Light sensors on a robot's side rail watch crates on its roller deck. This part holds one sensor; a robot has three, so 600 are needed a year.

Datum: the rail's top is z = 0; y points away from the deck, whose edge is at y = -21; x runs along the rail.

- M4 threads in the rail at x = 2 and 20, y = 18.
- The sensor measures 34 x 12 x 19 mm, stands from z = 3 to 22 and looks toward the deck from x = 7.5, z = 12, through a boss 8 mm in diameter and 1 mm high. M3 screws at x = -3 and 18, z = 12, enter from its back.
- Its angled plug lies beside it, as far as x = -23. The lead goes down through a grommet at x = -17, y = 8.5, 21 mm across and 2 mm high.
- Crates may brush past: nothing nearer the deck than y = -5, and sensor and plug need shelter.

A crate that leans over the rail should meet steel, not the sensor. So the upright stands on the deck side, with the sensor behind it looking out through a 9 mm hole. The upright is 52 mm long and 22 mm high, enough to cover the sensor and its plug.

It is an angle of 1.5 mm DC01 steel, laser-cut with one bend. Two clinch nuts in the upright take the M3 screws from the sensor's back. With the screws' ends they stand 2.5 mm proud on the crates' side, inside the 5 mm allowed there.

The foot reaches 23 mm back, to put its two 4.5 mm holes behind the sensor, where a driver reaches them. It is only 30 mm long and ends at x = -4, 2.5 mm short of the grommet. Beyond that the upright runs on alone, 3.5 mm above the rail, past the plug.

The part in CadQuery (millimetres):

```python
"""Photo eye bracket, drawn on the brief's datum with its foot to +y. The positions listed below are the robot's own, and its x runs the other way."""

import cadquery as cq

CLEAR = {3: 3.4, 4: 4.5, 5: 5.5, 6: 6.6, 8: 9}  # clearance holes, ISO 273 medium
CLINCH = {3: 4.2, 4: 5.4, 5: 6.4, 6: 8.7}
THIN = 1.5
RAIL_TOP = 442
BRACKET_H, BEAM_Z = 22, 454
EYE_BRACKET_L, EYE_BRACKET_Y, EYE_FOOT_END = 52, 231, 4  # the upright is set back 21 mm from the deck's edge, so that a crate's body passes when its foot runs along the rail
BRACKET_SCREW_X, BRACKET_SCREW_Y = {-1: (-20, -2), 1: (-12, 12)}, 249
PHOTO_EYE_HOLES = (-18, 3)


def angle_bracket(length, sy, face_y):
    """Its upright starts at y = 0 and its foot points to +y."""
    screw_y = BRACKET_SCREW_Y - face_y
    return (
        cq.Workplane("YZ")
        .moveTo(0, BRACKET_H)
        .lineTo(0, 2 * THIN)
        .tangentArcPoint((2 * THIN, 0), relative=False)
        .lineTo(screw_y + 5, 0)
        .lineTo(screw_y + 5, THIN)
        .lineTo(2 * THIN, THIN)
        .tangentArcPoint((THIN, 2 * THIN), relative=False)
        .lineTo(THIN, BRACKET_H)
        .close()
        .extrude(length / 2, both=True)
        .copyWorkplane(cq.Workplane("XY"))
        .pushPoints([(sy * x, screw_y) for x in BRACKET_SCREW_X[sy]])
        .circle(CLEAR[4] / 2)
        .cutBlind(THIN)
    )


BEAM_UP = BEAM_Z - RAIL_TOP

bracket = (
    angle_bracket(EYE_BRACKET_L, -1, EYE_BRACKET_Y)
    .copyWorkplane(cq.Workplane("XZ"))
    .pushPoints([(-x, BEAM_UP) for x in PHOTO_EYE_HOLES])
    .circle(CLINCH[3] / 2)
    .cutBlind(-2 * THIN)
    .copyWorkplane(cq.Workplane("XZ"))
    .pushPoints([(-sum(PHOTO_EYE_HOLES) / 2, BEAM_UP)])
    .circle(4.5)
    .cutBlind(-2 * THIN)
)

# the foot stops short of the lead's grommet
bracket = bracket.cut(
    cq.Workplane("XY")
    .box(EYE_BRACKET_L, EYE_BRACKET_L, 2 * THIN + 0.5, centered=(False, True, False))
    .translate((-EYE_FOOT_END - EYE_BRACKET_L, 0, 0))
)

result = bracket
```
